Each contact of a vacuum interrupter needs a carrier that joins its stem to its contact disc and makes the current, up to 25 kA, produce a magnetic field along the axis. From the stem's shoulder as datum, a spigot of 15.9 mm reaches 3 mm into the carrier. The disc, 46 mm across, seats at 21 mm, with a 27.9 mm boss that dips 2 mm below. A steel strut, 17.9 mm across, stands between 7 and 19 mm and takes the 2230 N of contact force. A floating shield with a 58 mm bore surrounds it all at high voltage, and the gap should stay at 6 mm. The copper around is soft after brazing at up to 870 °C. The two in each unit make 60,000 a year.

The current has to go round the axis, so the carrier is a copper cup with its wall cut into a coil. Six slots, 1.5 mm wide and sloped at 27°, run from the rim down through the 9 mm wall and leave six slanted arms. The slots are flat and open to the side, so a saw cuts them on an indexing plate. The saw stops 9 mm from the axis, and the floor under the strut stays whole.

The floor is 8 mm thick. A 16 mm socket, 3.1 mm deep, takes the spigot from below, and an 18 mm recess, 1 mm deep, centres the strut; 3.9 mm of copper between them carries the force in compression. The 28 mm bore centres the disc's boss. A 5 mm radius on the outer bottom edge keeps the field low.

Oxygen-free copper suits vacuum and cold-forms well, so the blank is cold-formed and then turned.

CAD program (build123d, mm):

```python
"""Contact cup."""

from build123d import *

BRAZE_GAP = 0.1  # on the diameter
EDGE = 0.5  # chamfer on turned edges
SPIGOT_D, SPIGOT_H = 16, 3  # each stem's seat in its cup
CONTACT_D = 46
CUP_H, CUP_BORE, CUP_FLOOR, CUP_R = 21, 28, 8, 5
SLOTS, SLOT_W, SLOT_SLOPE = 6, 1.5, 27
SLOT_Z, SLOT_STOP = 15, 9  # height of a slot's middle, and how far from the axis the saw stays
SUPPORT_D = 18
SUPPORT_SEAT = 1
SUPPORT_Z = CUP_FLOOR - SUPPORT_SEAT
SOCKET_H = SPIGOT_H + BRAZE_GAP
UP = (Align.CENTER, Align.CENTER, Align.MIN)


def rims(part, *places):
    """The round edges at the given (diameter, height) places."""
    return [e for e in part.edges().filter_by(GeomType.CIRCLE) for d, z in places
            if abs(2 * e.radius - d) < 0.01 and (e.arc_center - Vector(0, 0, z)).length < 0.01]


with BuildPart() as cup:
    Cylinder(CONTACT_D / 2, CUP_H, align=UP)
    fillet(rims(cup, (CONTACT_D, 0)), CUP_R)
    Cylinder(SPIGOT_D / 2, SOCKET_H, align=UP, mode=Mode.SUBTRACT)
    with Locations((0, 0, CUP_H)):
        CounterBoreHole(SUPPORT_D / 2, CUP_BORE / 2, CUP_H - CUP_FLOOR, CUP_H - SUPPORT_Z)
    chamfer(rims(cup, (SPIGOT_D, 0), (CUP_BORE, CUP_H)), EDGE)
    with PolarLocations(0, SLOTS), Locations(Pos(0, -SLOT_STOP, SLOT_Z) * Rot(Y=-SLOT_SLOPE)):  # the arms are a coil
        Box(2 * CONTACT_D, CONTACT_D, SLOT_W, align=(Align.CENTER, Align.MAX, Align.CENTER), mode=Mode.SUBTRACT)

result = cup.part
```
